This part joins two crossed pivots in the head of a bridge inspection drone. Take the centre of the tilt axis as datum, x along it and z up. The part swings 8 degrees each way on an 8 mm sleeve, free from x = -36 to 23. Above it, a rocker turns about y at z = 20, on two 6 x 13 x 5 mm bearings with outer faces at y = ±16 and a 22 mm spacer between their inner rings. Two 9 mm springs at x = ±17 centre the rocker, from z = 9 up to 36. Inside them, 5 mm pegs on the rocker reach down to z = 23.4, and must stop on this part at 10 degrees of rock. The tilt drive pushes through two 8 mm springs, 16 mm long as fitted, from seats at y = ±21, x = 16.5, z = -19. A notch at z = -25 to -31 stops the swing. Rubber buffers at x = -32, 17 mm below the axis, end the tilt; at each end of it, one has its face 6 mm from the part's middle plane. Up to 6 N m acts about x. Ten a year.

Two bearing lines, four spring seats and several stops point in every direction, so I print it in one piece in PA12 and ream only the fits. Their bores are printed 0.5 mm under size, the bearings' at 12.44 mm and the sleeve's at 7.6 mm. A print scatters by 0.2 mm or so, so with just 0.02 mm left in them the reamer might find nothing to cut; now it has some 0.3 mm even in a wide one.

A 14 mm tube runs on the sleeve with 0.1 mm of play. A finger hangs from it between the drive's springs. The springs' length makes it 10 mm thick, and it is 12 mm wide. At the notch, 6 N m becomes 6,000 / 27.5 = 218 N. At the finger's root that bends 200 mm³ of section with 4,470 N mm, or 22 MPa, about half of what the nylon bears.

The rock bearings sit in an 18 mm boss. One seat is 5 mm deep and the other 5.5 mm, so the second bearing stops on the spacer and not on its own shoulder. Grooves at the shoulders give the reamer room to end.

Pegs of 5 mm hold the springs in place, and a block on the left meets the buffers. It is 10 mm thick, so at each end of the tilt it stands 6 - 5 = 1 mm off the rubber, which takes only an overrun, some 3 degrees further on. The upright pegs end at z = 20, where the rocker's pegs stop on them.

CAD program (build123d, mm):

```python
"""Tilt cross."""

from build123d import *

REAM_STOCK = 0.5  # on the diameter; more than the print's scatter
RELIEF, RELIEF_W = 0.6, 1  # the groove at a seat's shoulder in which the reamer ends: over the bore, wide
PRESS = 0.06
RUN = 0.1
END_PLAY = 0.3
LEAD = 0.4  # lead-in of bores and shafts
SMALL_BEARING = (6, 13, 5)
SMALL_LIP = 11.4
SMALL_SEAT = SMALL_BEARING[1] - PRESS
SPACER_TUBE = (8, 6.2)  # goes over a 6 mm shaft and meets only inner rings
CHEEK_IN = 38
BELT_W = 9
BELT_X = 29
BUFFER_X = -32
BUFFER_ARM = 17
BUFFER_GAP = 6
PULLEY_BACK, TILT_COLLAR = BELT_X - BELT_W / 2 - 1.5, (12, 0.7, 2)  # the sleeve's collar: across, from, to
FINGER_X, FINGER_W, FINGER_L = (8.5, 20.5), 10, 30
PITCH_SPRING_X = 16.5
PITCH_ARM = 19
ROCK_Z = 20
ROCK_SPAN = 16
ROCK_SPRING_X = 17
ROCK_SEAT = 9
X, Y, Z = Vector(1, 0, 0), Vector(0, 1, 0), Vector(0, 0, 1)
STANDING = (Align.CENTER, Align.CENTER, Align.MIN)
CUT = Mode.SUBTRACT


def on(at, way, x_dir=None):
    """The place whose z axis starts at a point and runs along a direction."""
    return Location(Plane(Vector(at), x_dir=x_dir, z_dir=Vector(way)))


def peg(at, way, d, length, mode=Mode.ADD):
    with Locations(on(at, way)):
        Cylinder(d / 2, length, align=STANDING, mode=mode)


def hole(at, way, d, depth):
    peg(at, way, d, depth, CUT)


def seat(mouth, way, d, depth, stock=0):
    """A bore with a lead-in at its mouth; stock is left in it for the reamer."""
    hole(mouth, way, d - stock, depth)
    with Locations(on(mouth, way)):
        Cone(d / 2 + LEAD, (d - stock) / 2, LEAD + stock / 2, align=STANDING, mode=CUT)


def relieved_seat(mouth, way, d, depth, stock):
    """A reamed seat with a groove at its shoulder, so that a ring goes right home."""
    seat(mouth, way, d, depth, stock)
    hole(Vector(mouth) + way * (depth - RELIEF_W), way, d + RELIEF, RELIEF_W)


def block(x0, x1, y0, y1, z0, z1, mode=Mode.ADD):
    with Locations(((x0 + x1) / 2, (y0 + y1) / 2, (z0 + z1) / 2)):
        Box(abs(x1 - x0), abs(y1 - y0), abs(z1 - z0), mode=mode)


CROSS_ENDS = (TILT_COLLAR[2] + END_PLAY - CHEEK_IN, PULLEY_BACK - END_PLAY)
ROCK_SEATS = (SMALL_BEARING[2], SMALL_BEARING[2] + 0.5)  # the second bearing stops on the spacer, short of its shoulder
stock = REAM_STOCK

outer, (left, right) = SMALL_BEARING[1], CROSS_ENDS
arm = BUFFER_GAP - 1
with BuildPart() as cross:
    peg(X * left, X, 14, right - left)
    block(-22.5, 22.5, -6, 6, 0, ROCK_SEAT)
    block(-6, 6, -10, 10, 2, ROCK_Z)
    block(BUFFER_X - 3.5, BUFFER_X + 3.5, -arm, arm, -BUFFER_ARM - 4, 0)
    block(*FINGER_X, -FINGER_W / 2, FINGER_W / 2, -FINGER_L, 0)
    peg((0, -ROCK_SPAN, ROCK_Z), Y, outer + 5, 2 * ROCK_SPAN)
    for side, depth in zip((-1, 1), ROCK_SEATS):
        peg((side * ROCK_SPRING_X, 0, ROCK_SEAT), Z, 5, ROCK_Z - ROCK_SEAT)
        peg((PITCH_SPRING_X, side * FINGER_W / 2, -PITCH_ARM), Y * side, 5, 1.5)
        relieved_seat((0, side * ROCK_SPAN, ROCK_Z), Y * -side, SMALL_SEAT, depth, stock)
        hole((0, side * ROCK_SPAN, ROCK_Z), Y * -side, SMALL_LIP, depth + 4)
    hole((0, -ROCK_SPAN, ROCK_Z), Y, SPACER_TUBE[0] + 0.8, 2 * ROCK_SPAN)
    seat(X * left, X, SPACER_TUBE[0] + RUN, right - left, stock)

result = cross.part
```
